The emergency stop button of a patrol robot sits in its side. Mounted straight on the wall it would stick out 31 mm and catch on door frames, so it needs a recessed seat.

Requirements, with the wall's outer face as datum:

- The body wall is 3 mm painted ABS with a round hole of 73 mm.
- The button fits a 22 mm panel hole. Its head is 40 mm across and ends 31 mm above the panel it is mounted on; a nut, 27 mm across flats, holds it from behind.
- The head may stand out at most 20 mm from the wall, and at least 10 mm from everything around it, so that a flat palm can strike it.
- There must be room for fingers round the head, to turn and release it.
- A blow of 300 N must not push the seat through the wall.
- Rain must not run in behind it. Quantity: 200 a year.

Two limits set the depth: the head may stand out 20 mm at most, yet must be 10 mm proud of its surroundings. I put the panel 16 mm below the wall's face. The head then ends 15 mm outside the wall and 13 mm above the cup's rim.

The cup is 72 mm across to pass the 73 mm hole. With 3 mm walls its inside is 66 mm, which leaves 13 mm round the head for fingers. The floor is also 3 mm thick, with a 22.4 mm hole for the button.

A rim 88 mm across lies on the wall outside and covers the gap by 7.5 mm all round. A blow presses this rim against the wall, so the adhesive under it only has to seal and hold the cup in place. The rim's outer edge is bevelled.

At 200 a year a mould would not pay, so the cup is printed from PA12 powder.

CAD program (CadQuery, mm):

```python
"""Stop cup."""

import cadquery as cq

CUP_D = 72
CUP_DEPTH = 16


def turned(profile):
    """Revolves (radius, z) about Z."""
    return cq.Workplane("XZ").polyline(profile).close().revolve(360, (0, 0), (0, 1))


r = CUP_D / 2
cup = turned([
    (11.2, -CUP_DEPTH - 3),
    (r - 1, -CUP_DEPTH - 3),
    (r, -CUP_DEPTH - 2),
    (r, 0),
    (r + 8, 0),
    (r + 7, 2),
    (r - 1, 2),
    (r - 3, 0),
    (r - 3, -CUP_DEPTH),
    (11.2, -CUP_DEPTH),
])  # 22 mm panel hole

result = cup
```
